- A weeding tool hangs from a level pin, on which it rolls to follow the mud. This beam holds the pin.
- Two upright 4 mm steel cheeks close its ends; their inner faces are 134 mm either side of the centre line.
- The pin is 25 mm in diameter, points rearward and is welded through the beam, 10 mm left of the centre line. Its shank in the beam is 30 mm long. Behind that a collar, 32 mm in diameter and 3.5 mm thick, lies on the beam's rear face.
- Load on the pin: 441 N of weight, and 200 N rearward that acts up to 314 mm below it. The cheeks take side blows.
- The tool's clamp passes below, up to 24 mm under the pin's axis. At full roll the torque arm of the tool's motor, 110 mm left of the centre line, comes up to 21 mm under that axis; its play on the tool's bar can lift it 0.4 mm more.
- Wet and muddy; powder coated after welding.
- Needed: 20 a year.

The pin's hole decides the section, not the load. In a 30 mm high tube a 25.2 mm hole would leave only 2.4 mm above and below. I take 30 x 40 x 2 mm tube set upright, which leaves 7.4 mm each way for metal and weld. On the rear face the pin's collar covers part of that, and 4 mm are left, enough for a 2 mm fillet. The tube reaches 20 mm below the pin's axis, so the clamp still passes. The torque arm has only 1 mm to spare at full roll, and its play takes nearly half of that. So the beam can't be any deeper, and on each machine the tool is rolled to its stop with the arm lifted to the end of its play, and the arm's top edge dressed if it touches.

The 30 mm depth matches the pin's shank, which is welded in both walls. Two welds 30 mm apart hold the pin against tilting far better than one.

At midspan the weight gives 441 x 268 / 4 = 29.5 N m, about 12 MPa at the drilled section. The rearward pull adds 63 N m of twist, about 7 MPa of shear. S235 is ample and welds to the cheeks.

The tube is sawn to 268 mm and drilled in a jig. The cheeks shut both ends, so a 4 mm hole in the underside vents the weld.

The part in FreeCAD (millimetres):

```python
"""Carrier beam."""

import FreeCAD as App
import Part
from FreeCAD import Vector

Y, Z = Vector(0, 1, 0), Vector(0, 0, 1)
TUBE, WALL, CORNER = 30, 2, 3  # the tube's width, wall and outer corner radius
HALF = TUBE / 2
RAIL_X = 155
ARM_THICK = 6
HITCH_X = RAIL_X - HALF - ARM_THICK  # inner face of the cheeks, from the centre line
BEAM_HIGH = 40
ROLL_X = 10
ROLL_PIN = 25


def rounded_bar(start, end, w, h, radius):
    """A bar along x, centred on the x axis, with its long edges rounded."""
    bar = Part.makeBox(end - start, w, h, Vector(start, -w / 2, -h / 2))
    return bar.makeFillet(radius, [e for e in bar.Edges if e.BoundBox.XLength > 1])


def drill(part, d, spots, way, depth=None, through=2000):
    """Holes in the part at hand: right through, or from spots on its face, which looks along way, so deep."""
    for p in spots:
        base = p - way * (depth or through / 2)
        part = part.cut(Part.makeCylinder(d / 2, depth or through, base, way))
    return part


start = -HITCH_X
end = HITCH_X
w = TUBE
h = BEAM_HIGH
wall = WALL
through = [(ROLL_PIN + 0.2, [Vector(ROLL_X, 0, 0)], Y)]
one_wall = [(4, [Vector(-60, 0, -BEAM_HIGH / 2)], Vector(0, 0, -1))]

piece = rounded_bar(start, end, w, h, CORNER)
piece = piece.cut(rounded_bar(start, end, w - 2 * wall, h - 2 * wall, CORNER - wall))
for d, spots, way in through:
    piece = drill(piece, d, spots, way)
for d, spots, way in one_wall:
    piece = drill(piece, d, spots, way, wall + 1)

result = piece
Part.show(result)
```
